Underside and pump casing of a turning jet head. Datum: swivel axis, heights above the pool floor, outlet toward +Y.

- Lead 50 L/min from the impeller to an outlet 33.4 mm wide at y 93. The 1.2 N jet must also turn the head with at least 15 mN·m.
- Balls: twelve of 4 mm on a 106.8 mm circle, centres at z 146.35, carrying 5 N; above them a ring of 112.5 mm bore.
- Fixed cup around it below z 145: 102 mm bore, narrowing from z 112 to 78 mm at its floor, z 99.3, with a 42.6 mm hole. Flush the swivel with filtered water.
- Retaining plate: seat at z 96.6, two screws at x ±15.6; 55 N when lifted. Its collar, 42 mm outside and 38 mm inside, reaches up through the cup's hole to z 100.5.
- Impeller: 38 mm, blades down to z 103.7.
- Motor capsule: 88.6 mm across from z 117; flange at z 177.5, radius 61; four screws on radius 59.2 at 45°. It also carries the duct's roof, whose underside rises from z 177.5 at y 52 to z 186.1 at y 84, then runs level to the outlet.
- Shell: 165 × 137 mm outline at z 163.
- Chlorinated water. 40,000 a year.

Bearing, pump casing and duct must share one axis, so they are one ABS moulding. The cavity forms the bowl, journal and ball race, and the core the casing and duct.

- The bowl's wall is 2.2 mm. The ledge over the balls is 3 mm thick, which leaves about 2.1 mm above their groove. The bowl's inner floor lies 1 mm under the impeller's blades, round a 24 mm inlet.
- A round casing, 61 mm in outer radius with a 1.8 mm wall, collects the water.
- The duct's walls stand at −3° and 20°. An estimated 11° of skew gives 1.2 N × sin 11° × 93 mm = 21 mN·m, above the 15 asked for.
- Four fins centre the capsule and take swirl out of the water.
- Two 2.5 mm holes in the bowl's floor bleed filtered water into the cup. It is meant to leave through the balls and carry grit away; with choked filters, the gap in the cup's hole draws it in instead.
- Two bosses take the retaining plate's screws, 27.5 N each. Four hollow posts take the screws of capsule and shell.

CAD program (CadQuery, mm):

```python
"""Bottom plate."""

from math import cos, radians, sin, tan
import cadquery as cq

WALL = 2.2
FINE_DRAFT = 0.6
BOSS_D, PILOT_D, CLEAR_D = 6.5, 2.2, 3.2  # for 2.9 tapping screws, ISO 7049
LEAD_IN = 0.4
NECK_R = 68
RACE_Z = 145.2
RACE_T = 3
CUP_Z = 99.3
HEAD_Z, HEAD_FOOT_PLAN = 163, (-68.5, 68.5, 68.5, 24, 37, 90.5, 96.5)
HEAD_TOP_Z, HEAD_TOP_PLAN = 205, (-67.2, 56, 76.5, 24, 31.5, 90, 95.5)
GRILLE_HALF = 16.7
TIE_R = 59.2
EAR_Z = 177.5
JOURNAL_R, STEP_Z, BOWL_R, BOWL_Z, EYE_R = 55.9, 147.5, 50.2, 100.5, 12
RACE_R = 53.4
BALL_D = 4
RACE_GROOVE_R = 2.12
BLEED_R, BLEED_D = 30, 2.5
SNOUT_R = 21
LOCK_PLAY = 0.5
LOCK_SCREW_X = 15.6
CASING_R = 61
DUCT_T = 1.8
DUCT_SKEWS = (-3, 20)
DUCT_END_Y = 93
VISOR_Y0 = 52
VISOR_Y1 = 84
VISOR_Z = 186.1
CAPSULE_R = 44.3
TOP_Z = 192
BALL_Z = (RACE_Z + STEP_Z) / 2
LOCK_Z = CUP_Z - WALL - LOCK_PLAY
TIES = [(TIE_R * cos(radians(a)), TIE_R * sin(radians(a))) for a in range(45, 360, 90)]
LOCK_SCREWS = [(-LOCK_SCREW_X, 0), (LOCK_SCREW_X, 0)]


def slope(angle):
    return tan(radians(angle))


def post(d, root, tip, draft=FINE_DRAFT):
    """A boss or core pin along Z, d across at its root and drafted toward its tip."""
    return turned((0, root), (d / 2, root), (d / 2 - abs(tip - root) * slope(draft), tip), (0, tip))


def turned(*outline):
    """The solid that an outline of (r, z) sweeps about Z."""
    return cq.Workplane("XZ").polyline(outline).close().revolve(360, (0, 0, 0), (0, 1, 0))


def bore(d, mouth, end, lead=LEAD_IN, draft=0):
    """A hole along Z, d across at its end, with a lead-in chamfer at its mouth."""
    way, r = 1 if end > mouth else -1, d / 2 + (abs(end - mouth) - lead) * slope(draft)
    return turned((0, mouth), (r + lead, mouth), (r, mouth + way * lead), (d / 2, end), (0, end))


def pilot(mouth, end):
    """The cored hole for a tapping screw."""
    return bore(PILOT_D, mouth, end, draft=FINE_DRAFT)


def across(outline, half):
    """An outline of (y, z), extruded to both sides of x = 0."""
    return cq.Workplane("YZ").polyline(outline).close().extrude(half, both=True)


def lofted(wires):
    """The solid with straight flanks through these wires."""
    return cq.Workplane(obj=cq.Solid.makeLoft(wires, True))


def at(points, body):
    """Copies of a body at these points."""
    return cq.Workplane("XY").pushPoints(points).eachpoint(body)


def polar(centre, r, angle, z=0):
    return cq.Vector(centre[0] + r * cos(angle), centre[1] + r * sin(angle), z)


def race(toward):
    """The groove of the swivel's balls: -1 in the fixed cup, 1 under the head"""
    z = BALL_Z - toward * (RACE_GROOVE_R - BALL_D / 2)
    return cq.Workplane("XZ").moveTo(RACE_R, z).circle(RACE_GROOVE_R).revolve(360, (0, 0, 0), (0, 1, 0))


def drop_wire(z, tail_y, tail_r, shoulder_r, leave, corner_x, corner_y, tip_y, inset=0):
    """A drop shape: tail, shoulders and flanks are arcs that run into each other; the nose is a flat arc."""
    tail, turn = (0, tail_y + tail_r), radians(-45)
    shoulder = polar(tail, tail_r - shoulder_r, turn).toTuple()
    a, mid, b = (polar(shoulder, shoulder_r - inset, angle, z) for angle in (turn, 0, radians(leave)))
    corner = cq.Vector(corner_x - 0.95 * inset, corner_y - 0.7 * inset, z)
    flank = cq.Edge.makeTangentArc(b, cq.Vector(-sin(radians(leave)), cos(radians(leave)), 0), corner).positionAt(0.5)

    def flip(p):
        return cq.Vector(-p.x, p.y, z)

    arcs = [
        (flip(a), cq.Vector(0, tail_y + inset, z), a),
        (a, mid, b),
        (b, flank, corner),
        (corner, cq.Vector(0, tip_y - inset, z), flip(corner)),
        (flip(corner), flip(flank), flip(b)),
        (flip(b), flip(mid), flip(a)),
    ]
    return cq.Wire.assembleEdges([cq.Edge.makeThreePointArc(*arc) for arc in arcs])


def head_prism(inset=0, z0=HEAD_Z, z1=HEAD_TOP_Z):
    def plan(z):
        return [p + (q - p) * (z - HEAD_Z) / (HEAD_TOP_Z - HEAD_Z) for p, q in zip(HEAD_FOOT_PLAN, HEAD_TOP_PLAN)]

    return lofted([drop_wire(z, *plan(z), inset) for z in (z0, z1)])


def bowl_outline(wall=0):
    """(r, z) of the bottom plate's bowl from the deck down to its floor, wall inside the outer face."""
    lean = slope(FINE_DRAFT)
    knee, step = BOWL_Z + 12, STEP_Z + wall * RACE_T / WALL
    return [(JOURNAL_R - wall, HEAD_Z + wall), (JOURNAL_R - wall - (HEAD_Z - STEP_Z) * lean, step), (BOWL_R - wall, step),
            (BOWL_R - wall - (STEP_Z - knee) * lean, knee + 0.4 * wall), (BOWL_R - 11.5 - 0.4 * wall, BOWL_Z + wall)]


def duct(grow=0, draft=0, y0=30):
    """The way from the casing to the grille, grown by so much to each side at the deck; draft widens it upward."""
    def outline(z):
        more = grow + (z - HEAD_Z - WALL) * slope(draft)

        def edge(side, skew, y):
            return cq.Vector(side * (GRILLE_HALF + more / cos(radians(skew))) - (DUCT_END_Y - y) * slope(skew), y, z)

        return cq.Wire.makePolygon(
            [edge(side, skew, y) for side, skew in zip((1, -1), DUCT_SKEWS) for y in (y0, 100)[::side]], close=True)

    return lofted([outline(HEAD_Z + 1), outline(TOP_Z)])


def under_visor(lift=0):
    """All that lies under the duct's roof, or under a line so far above it."""
    return across([(0, HEAD_Z), (0, EAR_Z + lift), (VISOR_Y0, EAR_Z + lift), (VISOR_Y1, VISOR_Z + lift), (101, VISOR_Z + lift), (101, HEAD_Z)], NECK_R)


deck_top = HEAD_Z + WALL
casing_inside = post(2 * (CASING_R - DUCT_T), HEAD_Z, TOP_Z, -FINE_DRAFT)

# a round casing and two skewed walls send all the water to the grille: the jet leaves askew and turns the head
nozzle = (
    duct(DUCT_T, -FINE_DRAFT)
    .intersect(under_visor(-0.05))
    .intersect(head_prism(WALL + 0.35))
    .union(post(2 * CASING_R, deck_top - 1, EAR_Z - 0.05))
    .cut(casing_inside)
    .cut(duct(0, FINE_DRAFT))
)

# deck: it closes the shell from below, with a lip under the grille
lip = head_prism(0.2, HEAD_Z, deck_top).intersect(
    across([(85, HEAD_Z - 1), (105, HEAD_Z - 1), (105, deck_top + 1), (85, deck_top + 1)], GRILLE_HALF - 0.3)
)
plate = head_prism(WALL + 0.2, HEAD_Z, deck_top).union(lip).union(nozzle)

# bowl, and the snout with a pilot and two bosses for the retaining plate
plate = (
    plate
    .union(turned((0, HEAD_Z), *bowl_outline(), (SNOUT_R - 2.05, BOWL_Z), (SNOUT_R - 2.1, BOWL_Z - 0.9),
                  (EYE_R + 2.1, BOWL_Z - 0.9), (EYE_R + 2, LOCK_Z), (0, LOCK_Z)))
    .union(at(LOCK_SCREWS, post(BOSS_D, BOWL_Z, LOCK_Z)))
    .cut(turned((0, deck_top), *bowl_outline(WALL), (0, BOWL_Z + WALL)))
    .cut(post(2 * EYE_R, BOWL_Z + WALL, LOCK_Z, -FINE_DRAFT))
    .cut(at(LOCK_SCREWS, pilot(LOCK_Z, BOWL_Z + WALL)))
    .cut(at([(BLEED_R, 0), (-BLEED_R, 0)], post(BLEED_D, BOWL_Z, BOWL_Z + WALL, 0)))
)

# hollow posts for the four screws
plate = (
    plate
    .union(at(TIES, post(9.4, deck_top - 1, EAR_Z)))
    .cut(at(TIES, post(6.3, HEAD_Z, EAR_Z - 2.5)))
    .cut(at(TIES, post(CLEAR_D, HEAD_Z, EAR_Z, 0)))
)

# fins that centre the capsule and take the swirl out of the water
fin = lofted([
    cq.Wire.makePolygon([cq.Vector(r0, -t, z), cq.Vector(r1, -t, z), cq.Vector(r1, t, z), cq.Vector(r0, t, z)], close=True)
    for r0, r1, t, z in (
        (CAPSULE_R + 0.3, CAPSULE_R + 0.8, 0.95, BOWL_Z + 8),
        (CAPSULE_R + 0.4, BOWL_R - 1.2, 0.88, BOWL_Z + 13),
        (CAPSULE_R + 0.8, BOWL_R - 1.2, 0.5, STEP_Z + RACE_T),
    )
])
for angle in range(45, 360, 90):
    plate = plate.union(fin.rotate((0, 0, 0), (0, 0, 1), angle))

plate = plate.cut(race(1))

result = plate
```
